This link joins a foundry robot's shoulder to its elbow; 300 a year. Origin: shoulder axis, robot's centre plane; x forward, y left, z up, mm.

- Shoulder reducer face: y −240, pilot 180, eleven M16 threads on 250, 30° apart, none at 22° forward; a 10 mm locating pin at x 124, z −15.
- Elbow reducer face: z 1,150, y −225, pilot 130, twelve M16 on 190; a 10 mm locating pin at x 95, z 1,150.
- Balancer eye: 36 wide at y −215, pulling 25.6 kN at x −242, z 43. Its 45 pin enters from the right, flanged for four M8 on 70.
- Stop pads, 70 across: on the turret, 236 from the shoulder, 114.5° back and 144.5° forward of upright; on the forearm, 200 from the elbow, 45.9° back and 49.9° forward.
- Harness plates, right side: M8 at x 10, z 323 and 447; x 20, z 698 and 822.

Shoulder range −60 to 76°, elbow −86 to 90°. Peak shoulder moment: 14,300 N m.

A closed box resists bending and twisting best for its weight, and sand casting with a core gives the box, hubs and lugs in one piece. Ductile iron takes shock loads.

At 300 mm up, the box is about 250 x 215 mm, with walls of 11 to 13 mm. Its rounded corners leave a section modulus of about 640,000 mm³. The peak moment gives 14,300,000/640,000 = 22 MPa, so stiffness sets the section, not strength. By 900 mm it narrows to 200 x 172 mm, because the moment falls toward the elbow.

Both reducers bolt to the inner faces. The M16 screws go in from outside, through recessed hub floors. A 30 mm ear beside the balancer's eye carries its pin. Cast strikers meet the stop pads 2° past each range.

The core rests in three oval windows on the outside and a round hatch on the inside. The windows lie near the middle of their wall, where forward bending stresses it least. Pads for the harness plates surround two of them. Seats and pads carry 3 mm of stock and are milled from both sides. The pilot recesses, 8 mm deep, are milled from the solid.

The part in CadQuery (millimetres):

```python
"""Lower arm."""

import math
import cadquery as cq

LOWER_ARM = 1150
STOCK = 3  # machining stock on castings
CUTTER_R = 10  # what the end mill leaves in corners
LEAD = 0.8  # lead-in chamfer of bores and spigots
BEVEL = 1
PIN_DEPTH = {6: 10, 10: 14, 16: 18}
MARK_D, MARK_DEPTH = 5, 3  # zero marks: a pair lines up across each joint at its zero
SHOULDER_Y = -240
ELBOW_Y = -225
CHEEK_T = 30
BALANCER_Y = -215
CRANK_R, CRANK_ANGLE = 246, -80  # balancer pin on the lower arm, from the arm's centre line
EYE_W = 36
PIN_D = 45
PIN_FLANGE = 94
PIN_CIRCLE = 70
SHOULDER_STOP_R, SHOULDER_STRIKERS, ELBOW_STOP_R, ELBOW_STRIKER = 236, (-44, 58), 200, 32
CLAMPS = [(-15, -362, 385), (-5, -344, 760)]  # middle of the pad under each harness plate
CLAMP_BOLTS = [(25, -62), (25, 62)]
PITCH = {5: 0.8, 8: 1.25, 16: 2}
CLEAR, COUNTERBORE = {16: 17.5}, {16: 26}  # ISO 273 medium, ISO 4762
PLUG_D = 9.73
PLUG_DRILL = 8.8
PLUG_L = 8
PILOT_H = 6
SHOULDER = {"d": 353, "pilot": 180, "carrier_circle": 250, "carrier_count": 12, "dowel": 10}
ELBOW = {"d": 284, "pilot": 130, "carrier_circle": 190, "carrier_count": 12, "dowel": 10}
EAR_Y = BALANCER_Y - EYE_W / 2 - 3 - CHEEK_T
WAYS = {"+X": (1, 0, 0), "-X": (-1, 0, 0), "+Y": (0, 1, 0), "-Y": (0, -1, 0), "+Z": (0, 0, 1), "-Z": (0, 0, -1)}


def facing(way, x=0, y=0, z=0):
    """The place at a point that looks one way; its own x is the piece's x (y, if it looks along x)."""
    across = WAYS["+Y" if "X" in way else "+X"]
    return cq.Location(cq.Plane(origin=(x, y, z), xDir=across, normal=WAYS[way]))


def polar(r, degrees):
    return r * math.cos(math.radians(degrees)), r * math.sin(math.radians(degrees))


def leaning(r, degrees, x=0, z=0):
    """x and z of a point r from a joint's axis, leaning forward from upright."""
    up, forward = polar(r, degrees)
    return x + forward, z + up


def circle_of(d, count, first=None, skip=()):
    """Places on a bolt circle; they straddle the x axis unless the first one's angle is given."""
    first = 180 / count if first is None else first
    return [polar(d / 2, first + 360 * k / count) for k in range(count) if k not in skip]


def outline(points):
    """A face with straight sides; a third number rounds that corner."""
    area = sum(a[0] * b[1] - b[0] * a[1] for a, b in zip(points, [*points[1:], points[0]]))
    corners = [cq.Vector(p[0], p[1], 0) for p in (points if area > 0 else points[::-1])]
    face = cq.Face.makeFromWires(cq.Wire.makePolygon(corners, close=True))
    for x, y, r in (p for p in points if len(p) > 2):
        corner = min(face.Vertices(), key=lambda v: (v.Center() - cq.Vector(x, y, 0)).Length)
        face = face.fillet2D(r, [corner])
    return face


def prism(points, height, at):
    """An outline that is extruded from its place."""
    return cq.Solid.extrudeLinear(outline(points), cq.Vector(0, 0, height)).moved(at)


def turned(profile, at=cq.Location()):
    """Revolves a profile of (radius, height) about the normal of its place."""
    solid = cq.Solid.revolve(outline(profile), 360, cq.Vector(0, 0, 0), cq.Vector(0, 1, 0))
    return solid.moved(at * cq.Location(cq.Plane.named("XZ")))


def slot(x, y, z, length, w, angle):
    """A slot that faces -Y, by the distance between its centres."""
    return cq.Workplane("XZ", origin=(x, y, z)).slot2D(length + w, w, angle).val()


def seat(at, d, rise, fit=False):
    """Cuts a round face or a bore, from its floor up."""
    r = d / 2
    wall = [(r, rise - LEAD), (r + LEAD, rise)] if fit else [(r, rise)]
    return [turned([(0, 0), (r, 0), *wall, (0, rise)], at)]


def pad(at, w, h, rise=STOCK):
    """Cuts a flat face."""
    block = cq.Workplane().box(w, h, rise + 1, centered=(True, True, False)).edges("|Z").fillet(CUTTER_R)
    return [s.moved(at) for s in block.solids().vals()]


def rim(at, d):
    """Cuts the bevelled outer edge of a round face."""
    vee = [(-2 * BEVEL, BEVEL), (LEAD, -BEVEL - LEAD), (LEAD, BEVEL)]
    return [turned([(d / 2 + out, z) for out, z in vee], at)]


def holes(at, spots, d, depth, tap=0, thread=0, head=0, sink=0):
    profile = [(0, 1)]
    for width, bottom in ((head, sink), (tap, thread), (d, depth)):
        if width and -bottom < profile[-1][1]:
            profile += [(width / 2, profile[-1][1]), (width / 2, -bottom)]
    hole = turned([*profile, (0, profile[-1][1])])
    return [hole.moved(at * cq.Location((x, y, 0))) for x, y in spots]


def bore(mouth, d, depth):
    return seat(mouth * cq.Location((0, 0, -depth)), d, depth, True)


def tapped(at, spots, m, thread):
    return holes(at, spots, m - PITCH[m], thread + math.ceil(3 * PITCH[m]), m, thread)


def clearance(at, spots, m, depth, sink):
    return holes(at, spots, CLEAR[m], depth, head=COUNTERBORE[m], sink=sink)


def port(at, depth):
    return holes(at, [(0, 0)], PLUG_DRILL, depth, PLUG_D, min(PLUG_L + 4, depth))


def dowel_hole(at, spot, d):
    return holes(at, [spot], d, PIN_DEPTH[d])


def zero_mark(at):
    return holes(at, [(0, 0)], MARK_D, MARK_DEPTH)


def section(x, y0, y1, z0, z1, n, mid, slope):
    y, half, edges = (y0 + y1) / 2, (y1 - y0) / 2, []
    for high in (z1 - mid, z0 - mid):
        lean = min(slope * abs(high), 0.6 * half)
        turns = [k * math.pi / 400 for k in range(401)]
        rise = [abs(math.sin(t)) ** (2 / n) if 0 < k < 400 else 0 for k, t in enumerate(turns)]
        across = [math.copysign(abs(math.cos(t)) ** (2 / n), math.cos(t)) for t in turns]
        fine = [cq.Vector(x, y + (half - lean * r) * c, mid + high * r) for c, r in zip(across, rise)]
        run = [0]
        for a, b in zip(fine, fine[1:]):
            run.append(run[-1] + (b - a).Length)
        points = [fine[0]]
        for k in range(1, 12):
            s = run[-1] * k / 12
            i = sum(r <= s for r in run) - 1
            points.append(fine[i] + (fine[i + 1] - fine[i]) * ((s - run[i]) / (run[i + 1] - run[i])))
        points.append(fine[-1])
        ways = [cq.Vector(0, -lean, way * high).normalized() * (run[-1] / 12) for way in (1, -1)]
        edges.append(cq.Edge.makeSpline(points, tangents=ways, parameters=list(range(13)), scale=False))
    return cq.Wire.assembleEdges(edges)


def hub_rows(row, radius):
    """Rows that close an end as a hub about z."""
    x, y0, y1, z0, z1, n, mid = row
    return [(x + radius * (1 - math.sqrt(1 - f * f)), y0 * f, y1 * f, mid + (z0 - mid) * g, mid + (z1 - mid) * g, n, mid)
            for f in (0.12, 0.2, 0.3, 0.4, 0.5, 0.6, 0.7, 0.8, 0.87, 0.93, 0.97, 0.99, 1) for g in [1 - 1.3 * (1 - f) ** 4]]


def even(rows):
    """Rows at even steps, on curves that pass through the given ones and never overshoot them."""
    steps = [math.hypot(b[0] - a[0], max(abs(v - u) for u, v in zip(a[1:5], b[1:5]))) for a, b in zip(rows, rows[1:])]
    rates = [[(v - u) / h for u, v in zip(a, b)] for a, b, h in zip(rows, rows[1:], steps)]
    slopes = [rates[0], *([2 * p * q / (p + q) if p * q > 0 else 0 for p, q in zip(a, b)] for a, b in zip(rates, rates[1:])), rates[-1]]
    out, count = [], min(max(round(sum(steps) / 35), 10), 44)
    for i in range(count):
        s, k = i * sum(steps) / (count - 1), 0
        while k < len(steps) - 1 and s > steps[k]:
            s, k = s - steps[k], k + 1
        t, h = s / steps[k], steps[k]
        out.append([(1 + 2 * t) * (1 - t) ** 2 * a + t * (1 - t) ** 2 * h * p + t * t * (3 - 2 * t) * b + t * t * (t - 1) * h * q
                    for a, b, p, q in zip(rows[k], rows[k + 1], slopes[k], slopes[k + 1])])
    return out


def sculpted(rows, at, draft=2):
    rows = even(rows)
    near = [(rows[max(k - 1, 0)], rows[min(k + 1, len(rows) - 1)]) for k in range(len(rows))]
    steep = [min(math.hypot(1, max(abs(b[1] - a[1]), abs(b[2] - a[2])) / (b[0] - a[0])), 4) for a, b in near]
    return cq.Solid.makeLoft([section(*r, math.tan(math.radians(draft)) * s).moved(at) for r, s in zip(rows, steep)])


UPRIGHT = cq.Location(cq.Plane(origin=(0, 0, 0), xDir=(0, 0, 1), normal=(0, 1, 0)))  # rows (z, x0, x1, y0, y1)


def carrier_spots(reducer):
    """One screw is left out under the lower arm's rib."""
    first, skip = (-68, (0,)) if reducer is SHOULDER else (None, ())
    return circle_of(reducer["carrier_circle"], reducer["carrier_count"], first, skip)


def carrier_dowel(reducer):
    """It stands midway between two screws"""
    return polar(reducer["carrier_circle"] / 2, 7 if reducer is SHOULDER else 0)


def flipped(spots):
    """The same places, seen from the other side."""
    return [(x, -y) for x, y in spots]


SHOULDER_MARK = (50, 244)  # a pin through the turret's lug finds the mark on the lower arm
ARM_PARTING, SHOULDER_HUB, ELBOW_HUB, ARM_WALL = -250, 200, 154, 11
ARM_ROWS = [(z, x0, x1, y0, y1, n, ARM_PARTING) for z, x0, x1, y0, y1, n in (
    (-SHOULDER_HUB, -SHOULDER_HUB, SHOULDER_HUB, -358, -142, 5), (60, -191, 197, -358, -142, 5), (130, -152, 188, -358, -142, 5),
    (200, -116, 174, -358, -142, 5), (300, -96, 154, -357, -142, 4.5), (500, -96, 126, -350, -143, 4.5),
    (700, -102, 104, -338, -146, 4.5), (900, -108, 92, -322, -150, 4.5), (1000, -120, 104, -308, -154, 4.5),
    (1085, -144, 140, -296, -160, 5), (LOWER_ARM + ELBOW_HUB, -ELBOW_HUB, ELBOW_HUB, -290, -164, 5))]
ARM_WINDOWS = [(-15, 385), (0, 575), (-5, 760)]
ARM_LUG, ARM_EYE = (-100, 575), (-10, 925)  # the boss on the rear edge, the round hole under the elbow hub
ARM_HATCH, ARM_DRAIN = facing("+Y", 0, -145, 800), facing("-Y", -66, -356, 181)
CRANK = leaning(CRANK_R, CRANK_ANGLE)
SHOULDER_FLOOR, ELBOW_FLOOR, BOSS_Y, ELBOW_BOSS_Y, BOSS_WALL = -278, -266, -366, -288, 14


def lower_arm_skin():
    rows = [*hub_rows(ARM_ROWS[0], SHOULDER_HUB), *ARM_ROWS[1:-1], *hub_rows(ARM_ROWS[-1], -ELBOW_HUB)[::-1]]
    shoulder, elbow, mid = facing("+Y"), facing("+Y", z=LOWER_ARM), ARM_PARTING
    arm = cq.Workplane(obj=sculpted(rows, UPRIGHT))
    # The shoulder hub slopes away outside, round a deep recess with a boss and two ribs
    slope = [(-282, -230), (-296, -40, 300), (-372, 200), (-420, 200), (-420, -230)]
    arm = arm.cut(prism(slope, 520, cq.Location(cq.Plane.named("YZ", origin=(-260, 0, 0)))))
    arm = arm.cut(turned([(0, SHOULDER_FLOOR), (160, SHOULDER_FLOOR, 12), (170, -380), (0, -380)], shoulder))
    arm = arm.union(turned([(0, -270), (56, -270), (50, BOSS_Y, 6), (0, BOSS_Y)], shoulder))
    rib = [(-22, -270), (22, -270), (18, -350, 6), (-18, -350, 6)]
    arm = arm.union(prism(rib, 185, cq.Location((0, 0, 0), (0, 1, 0), 22)))
    rib = [(-13, -270), (13, -270), (11, -298, 5), (-11, -298, 5)]
    arm = arm.union(prism(rib, 172, cq.Location((0, 0, 0), (0, 1, 0), -83)))
    arm = arm.cut(turned([(44, -320), (49, ELBOW_FLOOR, 4), (120, ELBOW_FLOOR, 8), (128, -320)], elbow))
    arm = arm.cut(cq.Workplane("XZ", origin=(0, ELBOW_BOSS_Y, LOWER_ARM)).circle(110 / 2).extrude(30))
    # Inside, the hubs clear the reducers
    arm = arm.cut(turned([(0, SHOULDER_Y + STOCK), (180, SHOULDER_Y + STOCK, 3), (182, -182), (210, -182, 6), (214, -120), (0, -120)], shoulder))
    arm = arm.cut(turned([(0, ELBOW_Y + STOCK), (172, ELBOW_Y + STOCK, 16), (180, -120), (0, -120)], elbow))
    # Ear for the balancer, strikers for the stop pads, pads for the clamp plates and the hatch
    a = math.radians(90 - CRANK_ANGLE)
    ear = [[(r * math.cos(a) - w * math.sin(a), r * math.sin(a) + w * math.cos(a), 46)
            for r, w in ((130, -85 + e), (CRANK_R + 52 - e, -50 + e), (CRANK_R + 52 - e, 50 - e), (130, 85 - e))]
           for e in (1, 0, 1)]
    arm = arm.union(cq.Solid.makeLoft([outline(o).outerWire().moved(facing("-Y", y=y))
                                       for o, y in zip(ear, (EAR_Y + CHEEK_T, mid, EAR_Y + 1))], True))
    arm = arm.union(turned([(0, mid), (49, mid), (48, EAR_Y - STOCK), (0, EAR_Y - STOCK)], facing("+Y", CRANK[0], 0, CRANK[1])))
    strikers = [[leaning(SHOULDER_STOP_R, a - math.copysign(back, a)) for back in (4.6, 20)] for a in SHOULDER_STRIKERS]
    strikers += [[leaning(ELBOW_STOP_R, 180 + s * (ELBOW_STRIKER - back), 0, LOWER_ARM) for back in (5.5, 19)] for s in (-1, 1)]
    for nose, root in strikers:
        x, z = (nose[0] + root[0]) / 2, (nose[1] + root[1]) / 2
        angle = math.degrees(math.atan2(nose[1] - root[1], nose[0] - root[0]))
        arm = arm.union(cq.Solid.makeLoft([slot(x, y, z, math.dist(nose, root), w, angle)
                                           for y, w in ((mid - 24, 30), (mid, 44), (-144, 36))], True))
    for x, y, z in CLAMPS:
        sides = [outline([(x + i * w, z + j * h, 20) for i, j in ((-1, -1), (1, -1), (1, 1), (-1, 1))]).outerWire().moved(facing("-Y", y=level))
                 for w, h, level in ((54, 86, -315), (48, 80, y - STOCK))]
        arm = arm.union(cq.Solid.makeLoft(sides, True))
    arm = arm.union(turned([(0, -30), (62, -30), (58, STOCK), (0, STOCK)], ARM_HATCH))
    return arm.union(turned([(0, -30), (17, -30, 4), (19, 0), (17, 30, 4), (0, 30)], facing("+Y", ARM_LUG[0], mid, ARM_LUG[1])))


def arm_window(x, z, y0, y1):
    """An oval opening in the outer wall, through which the core is held."""
    return cq.Solid.makeLoft([slot(x, y, z, 44, w, 90) for y, w in ((y0, 56), (y1, 56 - abs(y1 - y0) * 0.07))], True)


def boss_rooms():
    """Both hub bosses are hollow toward the reducer; their cores stand 50 out."""
    return [turned([(0, boss + BOSS_WALL), (r - 2, boss + BOSS_WALL, 8), (r + 4, face), (r + 2, face + 50), (0, face + 50)], facing("+Y", z=z))
            for z, r, boss, face in ((0, 38, BOSS_Y, SHOULDER_Y), (LOWER_ARM, 34, ELBOW_BOSS_Y, ELBOW_Y))]


def lower_arm_room():
    w = ARM_WALL
    rows = [(z, x0 + w + 2, x1 - w - 1, y0 + w, y1 - w, n, mid) for z, x0, x1, y0, y1, n, mid in ARM_ROWS[2:-1]]
    room = cq.Workplane(obj=sculpted(rows, UPRIGHT))
    room = room.cut(turned([(0, -400), (186, -400), (186, -270), (200, -240), (226, -196), (230, -120), (0, -120)], facing("+Y")))
    room = room.cut(turned([(0, -400), (142, -400), (142, -262), (190, -232), (196, -120), (0, -120)], facing("+Y", z=LOWER_ARM)))
    for x, z in ARM_WINDOWS:
        room = room.union(arm_window(x, z, -300, -410))
    return room.union(turned([(0, -50), (36, -50), (33, 45), (0, 45)], ARM_HATCH))


EAR_FACE = facing("-Y", CRANK[0], EAR_Y, CRANK[1])
HATCH_BOLTS = circle_of(94, 4)
ARM_PORTS = [*port(facing("-Y", y=BOSS_Y), BOSS_WALL), *port(facing("-Y", 0, ELBOW_BOSS_Y, LOWER_ARM), BOSS_WALL)]
ARM_HUBS = [(SHOULDER, facing("+Y", y=SHOULDER_Y), facing("-Y", y=SHOULDER_FLOOR), 12),
            (ELBOW, facing("+Y", 0, ELBOW_Y, LOWER_ARM), facing("-Y", 0, ELBOW_FLOOR, LOWER_ARM), 15)]
LOWER_ARM_CUTS = []
for reducer, face, floor, sink in ARM_HUBS:
    LOWER_ARM_CUTS += [
        *seat(face, reducer["d"] + 2, STOCK + 1),
        *bore(face, reducer["pilot"], PILOT_H + 2),
        *dowel_hole(face, carrier_dowel(reducer), reducer["dowel"]),
        *clearance(floor, flipped(carrier_spots(reducer)), 16, 42, sink)]
LOWER_ARM_CUTS += [
    *seat(EAR_FACE, PIN_FLANGE + 6, 66),
    *bore(EAR_FACE, PIN_D, CHEEK_T + 1),
    *tapped(EAR_FACE, circle_of(PIN_CIRCLE, 4), 8, 17)]
for clamp in CLAMPS:
    LOWER_ARM_CUTS += [*pad(facing("-Y", *clamp), 104, 168, STOCK + 2), *tapped(facing("-Y", *clamp), CLAMP_BOLTS, 8, 13)]
LOWER_ARM_CUTS += [
    *seat(ARM_HATCH, 124, STOCK + 1),
    *rim(ARM_HATCH, 117),
    *tapped(ARM_HATCH, HATCH_BOLTS, 5, 10),
    *seat(facing("-Y", ARM_EYE[0], -300, ARM_EYE[1]), 36, 24)]
EYEBOLT_FACE = (cq.Location((0, ARM_PARTING, LOWER_ARM)) * cq.Location((0, 0, 0), (0, 1, 0), 106)
                * cq.Location((0, 0, ELBOW_HUB)))  # lifting thread in the front of the elbow hub
LOWER_ARM_HOLES = [*ARM_PORTS, *holes(ARM_DRAIN, [(0, 0)], 10, 26), *zero_mark(facing("+Y", SHOULDER_MARK[0], -142, SHOULDER_MARK[1])),
                   *zero_mark(facing("-X", -ELBOW_HUB, ELBOW_Y - 12, LOWER_ARM)), *tapped(EYEBOLT_FACE, [(0, 0)], 16, 28)]

arm = lower_arm_skin().cut(lower_arm_room())
for boss_room in boss_rooms():
    arm = arm.cut(boss_room)

result = arm.cut(cq.Workplane().newObject(LOWER_ARM_CUTS + LOWER_ARM_HOLES))
```
